- Connects a small gear motor to a pinion that must slip at about 0.045 N m when a cat traps the toy's lure.
- Measure from the gearbox face, upward along the shaft.
- Shaft: 5.4 mm, 3.7 mm across flats, 9 mm long. A fixed deck round it reaches 2 mm.
- Nylon pinion: underside at 3.7 mm, bore 7.85 mm, web 1.8 mm. Six V notches underneath, between radii of 4.6 and 7.4 mm, 0.85 mm deep with 35° flanks. It must ride up 0.8 mm to slip.
- Spring: 8.2 mm inside, stands on the pinion's web from 5.5 mm, and gives 3.4 N when held at 12 mm long by a 2.6 × 8 mm washer-head screw. Its head and washer are 2.8 mm high together.
- A rib overhead, at 20.7 mm, limits the height.
- The clutch must be built and tested before it goes on the motor.
- 30,000 a year.

Slip happens against nylon, so the hub is acetal, an unlike and slippery partner, and moulding gives the dogs at no extra cost. Six dogs, 0.8 mm high with 35° flanks, stand on a 15 mm flange and fill the pinion's notches. The flange is 1.3 mm thick and clears the deck by 0.4 mm.

A 7.6 mm sleeve guides the pinion with 0.25 mm play. It ends at 17.5 mm, so the screw's washer stops there and sets the spring to 12 mm without adjustment.

The screw bites into the hub itself, in a pilot 8.5 mm deep, and not into the shaft. That lets the clutch be built and tried on a peg. The flatted socket below is 6.6 mm deep and tapers until it is 0.08 mm tight at the shaft's end, so it pushes on by hand. The screw's head lies about 0.4 mm under the rib, so the hub can't work off.

The part in CadQuery (millimetres):

```python
"""Clutch hub, upright on the shaft's axis. The gearbox face lies at z = 25.5."""

from math import radians, sqrt, tan
import cadquery as cq

DRAFT = 1
FINE_DRAFT = 0.6
LEAD_IN = 0.4
PILOT_D = 2.1
SHAFT_D = 5.4
SHAFT_FLATS = 3.7
SHAFT_L = 9
DECK_Z = 25.5
CLUTCH_Z, CLUTCH_D, SLEEVE_D, SLEEVE_TOP = 27.9, 15, 7.6, 43
PINION_Z = 29.2
PINION_WEB = 1.8
DOGS, DOG_H, DOG_TIP, DOG_R, DOG_FLANK = 6, 0.8, 0.6, (4.8, 7.2), 35  # the flanks rise at so many degrees
SPRING_Z = PINION_Z + PINION_WEB


def lean(height, draft=DRAFT):
    """How far a drafted face leans over its height."""
    return abs(height) * tan(radians(draft))


def cone(d, tip_z, root_z, draft=DRAFT):
    """A cored hole: d across at the tip, and wider toward the root."""
    height = tip_z - root_z
    return cq.Solid.makeCone(
        d / 2 + lean(height, draft), d / 2, abs(height),
        pnt=cq.Vector(0, 0, root_z), dir=cq.Vector(0, 0, height),
    )


def pilot(mouth_z, end_z, d=PILOT_D):
    """A drafted hole for a tapping screw; d holds half way down."""
    return cone(d - lean(end_z - mouth_z, FINE_DRAFT), end_z, mouth_z, FINE_DRAFT)


def lead_in(d, mouth_z, way, size=LEAD_IN):
    """The chamfer at the mouth of a hole that runs up (way 1) or down (-1)."""
    return cone(d - size, mouth_z + way * 1.5 * size, mouth_z, 45)


def dog():
    """One of the clutch's V-shaped dogs."""
    tip = DOG_TIP / 2
    root = tip + DOG_H / tan(radians(DOG_FLANK))
    return (
        cq.Workplane("YZ", origin=(DOG_R[0], 0, PINION_Z))
        .polyline([(-root, 0), (root, 0), (tip, DOG_H), (-tip, DOG_H)])
        .close()
        .extrude(DOG_R[1] - DOG_R[0])
    )


def flatted(plane, d, across):
    """The section of the gear motor's shaft."""
    y = across / 2
    x = sqrt((d / 2) ** 2 - y**2)
    return (
        plane.moveTo(-x, -y)
        .lineTo(x, -y)
        .threePointArc((d / 2, 0), (x, y))
        .lineTo(-x, y)
        .threePointArc((-d / 2, 0), (-x, -y))
        .close()
    )


top_r, shaft_end = SLEEVE_D / 2 - lean(SLEEVE_TOP - SPRING_Z - DOG_H), DECK_Z + SHAFT_L
hub = (
    cq.Workplane("XZ")
    .polyline([
        (0, CLUTCH_Z), (CLUTCH_D / 2, CLUTCH_Z), (CLUTCH_D / 2, PINION_Z), (SLEEVE_D / 2, PINION_Z), (SLEEVE_D / 2, SPRING_Z + DOG_H),
        (top_r, SLEEVE_TOP - LEAD_IN), (top_r - LEAD_IN, SLEEVE_TOP), (0, SLEEVE_TOP),
    ])
    .close()
    .revolve(360, (0, 0), (0, 1))
)
for k in range(DOGS):
    hub = hub.union(dog().rotate((0, 0, 0), (0, 0, 1), 360 * k / DOGS))

# The socket is pushed onto the gear motor's shaft, 5.4 x 3.7, until it stops on its end, where it is 0.08 tight
socket = flatted(
    cq.Workplane("XY", origin=(0, 0, CLUTCH_Z)), SHAFT_D + 0.06, SHAFT_FLATS + 0.06
).extrude(shaft_end - CLUTCH_Z, taper=FINE_DRAFT)
hub = hub.cut(socket).cut(lead_in(SHAFT_D + 0.2, CLUTCH_Z, 1, 0.3))

# The spring's screw goes into the hub itself, so that the clutch is built and tried on a fixed, flatted peg
hub = hub.cut(pilot(SLEEVE_TOP, shaft_end)).cut(lead_in(PILOT_D, SLEEVE_TOP, -1))

result = hub
```
